This part carries the gears and oil of a right-angle servo gearmotor and bolts it to the machine. From the point where the output axis (y) meets the bevel pinion's axis (x, towards the motor), it holds two 68 × 15 mm bearings at y = ±29 to ±44 with 7 mm seals outside them, and two tapered bearings of 40 mm outside diameter between x = 53 and 92. A 98 mm crown wheel, 24 mm thick, must be put in from the end away from the motor, which a screwed plate then closes. A motor adapter sits at x = 110, on four M8 and two 6 mm dowels; behind that face turns a 54.5 mm wheel, with its pinion 36 mm higher. Machines mount at y = ±53 (pilot 75 mm, four M8 on a 90 mm circle) or 60 mm below the axis (M8 at x = −30 and 60, y = ±35). The output peaks at 175 Nm and the bevel pinion thrusts 3.3 kN one way and 2.4 kN the other; 2,000 are needed a year.

Two bearing axes must stay square under reversing loads, in an oil-tight box with many bosses. Sand-cast iron gives that stiffness and shape at 2,000 a year.

The casting parts at y = 0. Two half cores form the oil room, and a rod core forms the pinion's bearing bore. Side walls are 9 mm thick and the floor 5 mm. The pinion's boss, 54 mm across, stands on two webs about 20 mm thick, which carry its thrust into the side walls. Ring grooves in the bores hold the bearings.

The end opening is 44 × 104 mm, so the 98 mm crown wheel enters edge-on. A keyhole-shaped opening at the motor end passes the wheel and its pinion. Pads, side faces, pilots and bores are machined from stock. The M4 and M8 threads sit in bosses deep enough to keep them blind, so no oil escapes along a screw. Like pads stand on the top and the end. A filler at the top and a drain at the bottom take M16 plugs.

The model, in build123d:

```python
"""Gear housing."""

import functools
import math
from build123d import *

OUTPUT_Z = 60
OFFSET = 36
CHAMFER = 0.5
CASE_END, CASE_INPUT, CASE_BOTTOM, CASE_TOP, CASE_SIDE = -56, 110, -57, 97, 45
CASE_CORNER, CASE_SLOPE, CASE_EDGE = 12, 16, 1.5
SAND_DRAFT, SAND_STOCK = 1, 2.5
PAD_TOP, PAD_BOTTOM, PAD_END, PAD_WIDTH, PAD_RAMP = 100, -OUTPUT_Z, -60, 25, 6
PAD_ROWS, PAD_HOLE_Y = (-30, 60), 35
FIELD_TOP, FIELD_HALF = 99, 25
NECK_X, NECK_TOP, NECK_R = 100, 95, 10
FACE_Y, FACE_SIZE, FACE_CLIP, FACE_PCD, FACE_BLEND = 53, 105, 19, 90, 3
PILOT_D, PILOT_Y = 75, 56
M8_THREAD, M8_DRILL = 14, 18
OIL_D = 16
OIL_THREAD = 12
OIL_SPOT = 23
FILLER_X, FILLER_Z = 89, 95
DRAIN_X, DRAIN_Z, DRAIN_WAY = 84, -54.5, 6  # a way across the drain's boss empties the sump to its floor
ROOM_END, ROOM_INPUT, ROOM_BOTTOM, ROOM_TOP, ROOM_SIDE = -50, 101, -52, 90, 36
ROOM_SLOPE = 26  # the sloping wall is thick enough to feed the drain's boss as it freezes
BOSS_R, BOSS_DEEP, LID_BOSS_R, OIL_BOSS, HUB_R, HUB_Y = 9, 23, 5.3, 11, 44, 30
WINDOW_Z, WINDOW_W, WINDOW_H = 20, 44, 104  # the crown wheel goes in here
SEAT_X, SEAT_W, SEAT_CROSS_Z, SEAT_CROSS_H = -55, 55, 15, 66
LID_H = 130
LID_SCREWS = [(y, z) for y in (-31, 31) for z in (-8, 15, 38)] + [(y, z) for y in (-14, 14) for z in (-39, 79)]
M4_THREAD, M4_DRILL = 8, 9.5
NOSE_R, NOSE_FROM, NOSE_TO, NOSE_WEB = 27, 53, 91, 20  # bearing boss of the bevel pinion
OIL_WAY = (12, 5)  # lets the oil in between the tapered roller bearings
PRINT_L, NOSE_PRINT, NOSE_LEAD = 25, 12, 1  # core prints, and the lead-in at each end of the nose's bore
WHEEL_WAY_R, MOTOR_WAY_R = 30.5, 17
ADAPTER_SCREWS = [(y, 71) for y in (-24, 24)] + [(y, -32) for y in (-35, 35)]
DOWELS = [(-33, 22), (33, 52)]
DOWEL_D = 6
DOWEL_HOLE = 9
DOWEL_FIT = 0.01
SHAFT_D = 40
OUT_BEARING = (SHAFT_D, 68, 15)
OUT_BEARING_Y = 29
SHIM = 0.5
RING_68 = (68, 71, 2.5, 2.65, 5)
RING_40 = (40, 42.5, 1.75, 1.85, 3.9)
TAPER_BEARING = (17, 40, 13.25)
TAPER_FROM, TAPER_TO = 53, 92


def pinwheel(point):
    """A point and its three quarter turns."""
    x, y = point
    return [(x, y), (-y, x), (-x, -y), (y, -x)]


FACE_HOLES = pinwheel((FACE_PCD / 2, 0))
LOW = (Align.CENTER, Align.CENTER, Align.MIN)
HIGH = (Align.CENTER, Align.CENTER, Align.MAX)


def half_section(points):
    """The sketch of a round piece's half section, from (radius, z) points."""
    with BuildSketch(Plane.XZ) as sketch:
        Polygon(*points, align=None)
    return sketch.sketch


def solid_section(outline):
    return half_section([(0, outline[0][1]), *outline, (0, outline[-1][1])])


def ring_section(bore, outside, start, end):
    return half_section([(bore / 2, start), (outside / 2, start), (outside / 2, end), (bore / 2, end)])


@functools.cache
def drilled(d, deep, thread=0, thread_deep=0):
    """What a drill leaves below z = 0, with its point, and the thread that a tap cuts in it."""
    point = d / 2 / math.tan(math.radians(59))
    mouth = [(thread / 2, 0), (thread / 2, -thread_deep), (d / 2, -thread_deep)] if thread else [(d / 2, 0)]
    with BuildPart() as hole:
        revolve(half_section([(0, 0), *mouth, (d / 2, -deep), (0, -deep - point)]), Axis.Z)
    return hole.part


def facing(origin, normal):
    return Plane(origin, z_dir=normal).location


def side_outline(end, input_face, bottom, top, corner, slope_from):
    with BuildSketch() as sketch:
        Polygon((end, bottom), (slope_from, bottom), (input_face, bottom + input_face - slope_from), (input_face, top), (end, top), align=None)
        fillet(sketch.vertices().group_by(Axis.X)[0], corner)
        fillet(sketch.vertices().group_by(Axis.Y)[0].sort_by(Axis.X)[-1], corner / 2)
    return sketch.sketch


def octagon(size):
    with BuildSketch() as sketch:
        Rectangle(size, size)
        chamfer(sketch.vertices(), FACE_CLIP)
        fillet(sketch.vertices(), 2)
    return sketch.sketch


def face_boss():
    """The raised side face with its blend into the wall, standing on z = 0."""
    with BuildPart() as boss:
        Box(FACE_SIZE + 20, FACE_SIZE + 20, 1, align=HIGH)
        extrude(octagon(FACE_SIZE + 0.6), FACE_Y - CASE_SIDE + SAND_STOCK, taper=2)
        fillet(boss.faces().filter_by(Plane.XY).sort_by(Axis.Z)[1].inner_wires()[0].edges(), FACE_BLEND)
        with BuildSketch(Plane.XY.offset(-0.5)):
            with Locations((CASE_END + 2.5, CASE_BOTTOM + 2.5)):
                RectangleRounded(FACE_SIZE + 7, FACE_SIZE + 8, CASE_CORNER, align=Align.MIN)
        extrude(amount=20, mode=Mode.INTERSECT)
        with BuildSketch():
            Circle(PILOT_D / 2 + SAND_STOCK + 0.5)
        extrude(amount=PILOT_Y - CASE_SIDE + SAND_STOCK, taper=2)
    return boss.part


@functools.cache
def housing_outside():
    """The housing's outside as it is cast, parted at y = 0, with its machining stock."""
    with BuildPart() as body:
        outline = side_outline(CASE_END, CASE_INPUT + SAND_STOCK + 1, CASE_BOTTOM, CASE_TOP, CASE_CORNER, CASE_INPUT - CASE_SLOPE)
        extrude(Plane.XZ * outline, CASE_SIDE, taper=SAND_DRAFT)
        fillet(body.faces().sort_by(Axis.Y)[0].edges(), CASE_EDGE)
        with BuildSketch(Plane.YZ.offset(NECK_X)):  # the corners are rounded where the adapter's plate sits
            with Locations((-CASE_SIDE, NECK_TOP)):
                Rectangle(2 * NECK_R - 2, 2 * NECK_R - 2)
            with Locations((NECK_R - CASE_SIDE, NECK_TOP - NECK_R)):
                Circle(NECK_R + 0.3, mode=Mode.SUBTRACT)
        extrude(amount=20, taper=-3, mode=Mode.SUBTRACT)
        with BuildSketch(Plane.XZ):
            for level, way in ((PAD_TOP, 1), (PAD_BOTTOM, -1)):  # pads, with a ramp on each side
                flank = [(PAD_WIDTH / 2 + PAD_RAMP, level - 5 * way), (PAD_WIDTH / 2, level + 0.3 * way), (PAD_WIDTH / 2, level + (SAND_STOCK + 1.5) * way)]
                with Locations(*[(x, 0) for x in PAD_ROWS]):
                    Polygon(*(flank + [(-x, z) for x, z in flank[::-1]])[::way], align=None)
            with Locations((CASE_END + CASE_CORNER + 0.5, PAD_TOP - CASE_CORNER - 0.3)):  # the first top pad runs into the corner
                Circle(CASE_CORNER)
            with Locations(*[(PAD_END - SAND_STOCK - 1 + 5, z) for z in PAD_ROWS]):
                Rectangle(11, PAD_WIDTH + 1)
            with Locations((SEAT_X, SEAT_CROSS_Z)):
                Rectangle(2 * SAND_STOCK + 1, SEAT_CROSS_H + 4)
        extrude(amount=CASE_SIDE, taper=SAND_DRAFT)
        with BuildSketch(Plane.XZ):  # stock on the cover's seat, and a rim over the window
            with Locations((SEAT_X, WINDOW_Z)):
                Rectangle(2 * SAND_STOCK + 1, LID_H)
            with Locations((PAD_END - SAND_STOCK - 1 + 5, WINDOW_Z + WINDOW_H / 2)):
                Rectangle(11, 12)
        extrude(amount=SEAT_W / 2 - 1, taper=SAND_DRAFT)
        with BuildSketch(Plane.XZ):  # field for the rating plate
            with Locations((sum(PAD_ROWS) / 2, FIELD_TOP)):
                Rectangle(PAD_ROWS[1] - PAD_ROWS[0], 5, align=(Align.CENTER, Align.MAX))
        extrude(amount=FIELD_HALF, taper=SAND_DRAFT)
        add(Plane.XZ.offset(CASE_SIDE) * face_boss())
        mirror(about=Plane.XZ)
    return body.part


def input_way(wheel_r):
    """The keyhole through which the first stage passes, about the bevel pinion's axis."""
    with BuildSketch() as sketch:
        Circle(wheel_r)
        with Locations((0, OFFSET / 2)):
            SlotCenterToCenter(OFFSET, 2 * MOTOR_WAY_R, rotation=90)
    return sketch.sketch


def window():
    """The opening in the end wall, with draft from the parting."""
    w, h = WINDOW_W / 2, WINDOW_H / 2
    with BuildSketch() as sketch:
        with Locations((0, WINDOW_Z)):
            Polygon((w, -h), (w, h), (0, h + 0.5), (-w, h), (-w, -h), (0, -h - 0.5), align=None)
        fillet(sketch.vertices().filter_by(lambda v: abs(v.X) > 1), 5)
    return sketch.sketch


def nose():
    """The bevel pinion's bearing boss on its two webs, with draft from the parting."""
    thin = NOSE_WEB / 2 - CASE_SIDE * math.tan(math.radians(SAND_DRAFT)) / 2
    with BuildPart() as boss:
        with BuildSketch(Plane.YZ.offset(NOSE_FROM)) as section:
            Circle(NOSE_R)
            Polygon((CASE_SIDE, -thin), (CASE_SIDE, thin), (0, NOSE_WEB - thin), (-CASE_SIDE, thin), (-CASE_SIDE, -thin), (0, thin - NOSE_WEB), align=None)
            fillet(section.vertices().filter_by(lambda v: NOSE_R / 2 < abs(v.X) < NOSE_R), 5)
        extrude(amount=NOSE_TO - NOSE_FROM)
        with BuildSketch(Plane.XZ):
            with Locations(((NOSE_FROM + NOSE_TO) / 2, 0)):
                Rectangle(NOSE_TO - NOSE_FROM, 2 * CASE_SIDE)
        extrude(amount=CASE_SIDE, both=True, taper=SAND_DRAFT, mode=Mode.INTERSECT)
    return boss.part


@functools.cache
def nose_core():
    """The rod that cores the nose, with the pins for its oil ways; it lies between the halves of the main core, and has a print of its own beyond the input face."""
    r, start, end = TAPER_BEARING[1] / 2 - SAND_STOCK, NOSE_FROM - NOSE_PRINT, CASE_INPUT + PRINT_L + NOSE_PRINT
    with BuildPart() as core:
        revolve(Plane.YZ * half_section([(0, start), (r, start), (r, end), (0, end + 3)]), Axis.X)
        with BuildSketch():
            with Locations(((TAPER_FROM + TAPER_TO) / 2, 0)):
                SlotOverall(*OIL_WAY, rotation=90)
        extrude(amount=NOSE_R + 3, both=True)
    return core.part


@functools.cache
def housing_core():
    """The oil room with its bosses, and the four openings that carry the core's prints. Each half, to one side of y = 0, draws from its box along y."""
    boss = nose()
    with BuildPart() as core:
        outline = side_outline(ROOM_END, ROOM_INPUT, ROOM_BOTTOM, ROOM_TOP, 7, CASE_INPUT - ROOM_SLOPE)
        extrude(Plane.XZ * outline, ROOM_SIDE, both=True, taper=SAND_DRAFT)
        fillet(core.faces().filter_by(Plane.XZ).edges(), 3)
        for side in (Plane.XZ, Plane.ZX):
            for y, draft in ((HUB_Y, 0), (CASE_SIDE, 0.5)):
                with BuildSketch(side.offset(y)) as hub:
                    Circle(HUB_R + draft)
                    with Locations(*FACE_HOLES):
                        Circle(BOSS_R + draft)
                    fillet(hub.vertices().filter_by(lambda v: math.hypot(v.X, v.Y) < HUB_R + 0.6), 3)
            loft(ruled=True, mode=Mode.SUBTRACT)
        for plane in (Plane.XY.offset(PAD_TOP - BOSS_DEEP), Plane.XY.offset(PAD_BOTTOM)):
            with BuildSketch(plane):
                with Locations(*[(x, s * (PAD_HOLE_Y + 4)) for x in PAD_ROWS for s in (-1, 1)]):
                    SlotCenterToCenter(8, 2 * BOSS_R, rotation=90)
            extrude(amount=BOSS_DEEP, mode=Mode.SUBTRACT)
        with BuildSketch(Plane.YZ.offset(PAD_END)):
            with Locations(*[(s * (PAD_HOLE_Y + 4), z) for z in PAD_ROWS for s in (-1, 1)]):
                SlotCenterToCenter(8, 2 * BOSS_R)
        extrude(amount=BOSS_DEEP, mode=Mode.SUBTRACT)
        with BuildSketch(Plane.YZ.offset(SEAT_X)):
            for y, z in LID_SCREWS:
                if abs(y) > WINDOW_W / 2:
                    SlotCenterPoint((y + math.copysign(6, y), z), (y, z), 2 * LID_BOSS_R)
                elif y > 0:  # the two screws over the window, and the two under it, share a rib
                    with Locations((0, z + math.copysign(7, z))):
                        RectangleRounded(2 * (y + LID_BOSS_R), 2 * (7 + LID_BOSS_R), LID_BOSS_R)
        extrude(amount=M4_DRILL + 4.5, mode=Mode.SUBTRACT)
        with BuildSketch(Plane.YZ.offset(CASE_INPUT)):
            for y, z in ADAPTER_SCREWS:
                SlotCenterPoint((y + math.copysign(10, y), z) if z > 0 else (y + math.copysign(4, y), z - 4), (y, z), 2 * BOSS_R)
        extrude(amount=-BOSS_DEEP, mode=Mode.SUBTRACT)
        with BuildSketch(Plane.YZ.offset(CASE_INPUT)):
            for y, z in DOWELS:
                SlotCenterPoint((y + math.copysign(4, y), z), (y, z), 2 * DOWEL_D + 2)
        extrude(amount=-DOWEL_HOLE - 7, mode=Mode.SUBTRACT)
        with Locations((FILLER_X, 0, FILLER_Z)):
            Cylinder(OIL_D - 2, 2 * OIL_BOSS, mode=Mode.SUBTRACT)
        with BuildSketch(Plane.XY.offset(DRAIN_Z)):
            with Locations((DRAIN_X, 0)):
                Circle(OIL_D - 2)
                Rectangle(DRAIN_WAY, 2 * OIL_D, mode=Mode.SUBTRACT)
        extrude(amount=OIL_BOSS, mode=Mode.SUBTRACT)
        add(boss, mode=Mode.SUBTRACT)
        r, end = OUT_BEARING[1] / 2 - SAND_STOCK, PILOT_Y + PRINT_L
        revolve(Plane.XZ * solid_section([(r - 0.7, -end), (r + 0.4, -HUB_Y + 2), (r + 0.4, HUB_Y - 2), (r - 0.7, end)]), Axis.Y)
        extrude(Plane.YZ.offset(ROOM_END + 1) * window(), PAD_END - ROOM_END - PRINT_L)
        extrude(Plane.YZ.offset(ROOM_INPUT - 1) * input_way(WHEEL_WAY_R), CASE_INPUT - ROOM_INPUT + PRINT_L)
    return core.part


OUT_RING_Y = OUT_BEARING_Y + OUT_BEARING[2] + SHIM
OUT_GROOVE = (OUT_RING_Y + RING_68[2] - RING_68[3], OUT_RING_Y + RING_68[2])
NOSE_STACK = TAPER_BEARING[2] + SHIM + RING_40[2]
NOSE_GROOVES = [(TAPER_FROM + NOSE_STACK - RING_40[3], TAPER_FROM + NOSE_STACK), (TAPER_TO - NOSE_STACK, TAPER_TO - NOSE_STACK + RING_40[3])]
PAD_HOLES = [(row, y) for row in PAD_ROWS for y in (-PAD_HOLE_Y, PAD_HOLE_Y)]

with BuildPart() as housing:
    add(housing_outside())
    add(housing_core(), mode=Mode.SUBTRACT)
    add(nose_core(), mode=Mode.SUBTRACT)
    with Locations((PAD_END, -PILOT_Y, PAD_BOTTOM)):  # pads, pilots and input face are milled
        Box(CASE_INPUT - PAD_END, 2 * PILOT_Y, PAD_TOP - PAD_BOTTOM, align=Align.MIN, mode=Mode.INTERSECT)
    with BuildSketch(Plane.YZ.offset(SEAT_X)):  # seat of the cover
        Rectangle(SEAT_W, 4 * PAD_TOP)
        with Locations((0, SEAT_CROSS_Z)):
            Rectangle(4 * CASE_SIDE, SEAT_CROSS_H)
    extrude(amount=-10, mode=Mode.SUBTRACT)
    r, edge = OUT_BEARING[1] / 2, PILOT_Y - CHAMFER
    bore = [(0, 0), (r, 0), (r, OUT_GROOVE[0]), (RING_68[1] / 2, OUT_GROOVE[0]), (RING_68[1] / 2, OUT_GROOVE[1]), (r, OUT_GROOVE[1]), (r, edge), (r + CHAMFER, PILOT_Y), (0, PILOT_Y)]
    for side in (Plane.XZ, Plane.ZX):
        revolve(side * half_section(bore), Axis.Y, mode=Mode.SUBTRACT)
        revolve(side * half_section([(PILOT_D / 2, FACE_Y), (FACE_SIZE, FACE_Y), (FACE_SIZE, PILOT_Y), (PILOT_D / 2 - CHAMFER, PILOT_Y), (PILOT_D / 2, edge)]), Axis.Y, mode=Mode.SUBTRACT)
    r, past = TAPER_BEARING[1] / 2, NOSE_LEAD + 0.5
    revolve(Plane.YZ * solid_section([(r + past, NOSE_FROM - 0.5), (r, NOSE_FROM + NOSE_LEAD), (r, NOSE_TO - NOSE_LEAD), (r + past, NOSE_TO + 0.5)]), Axis.X, mode=Mode.SUBTRACT)
    for groove in NOSE_GROOVES:
        revolve(Plane.YZ * ring_section(TAPER_BEARING[1] - 1, RING_40[1], *groove), Axis.X, mode=Mode.SUBTRACT)
    m8 = [facing((x, y, z), (0, 0, z)) for x, y in PAD_HOLES for z in (PAD_TOP, PAD_BOTTOM)]
    m8 += [facing((PAD_END, y, z), (-1, 0, 0)) for z, y in PAD_HOLES]
    m8 += [facing((x, y, z), (0, y, 0)) for x, z in FACE_HOLES for y in (-FACE_Y, FACE_Y)]
    m8 += [facing((CASE_INPUT, y, z), (1, 0, 0)) for y, z in ADAPTER_SCREWS]
    with Locations(*m8):
        add(drilled(6.8, M8_DRILL, 8, M8_THREAD), mode=Mode.SUBTRACT)
    with Locations(*[facing((SEAT_X, y, z), (-1, 0, 0)) for y, z in LID_SCREWS]):
        add(drilled(3.3, M4_DRILL, 4, M4_THREAD), mode=Mode.SUBTRACT)
    with Locations(*[facing((CASE_INPUT, y, z), (1, 0, 0)) for y, z in DOWELS]):
        add(drilled(DOWEL_D - DOWEL_FIT, DOWEL_HOLE), mode=Mode.SUBTRACT)
    with Locations(facing((FILLER_X, 0, FILLER_Z), (0, 0, 1)), facing((DRAIN_X, 0, DRAIN_Z), (0, 0, -1))):
        Cylinder(OIL_SPOT / 2, 6, align=LOW, mode=Mode.SUBTRACT)
        Cylinder(OIL_D / 2, OIL_THREAD + 1, align=HIGH, mode=Mode.SUBTRACT)

result = housing.part
```
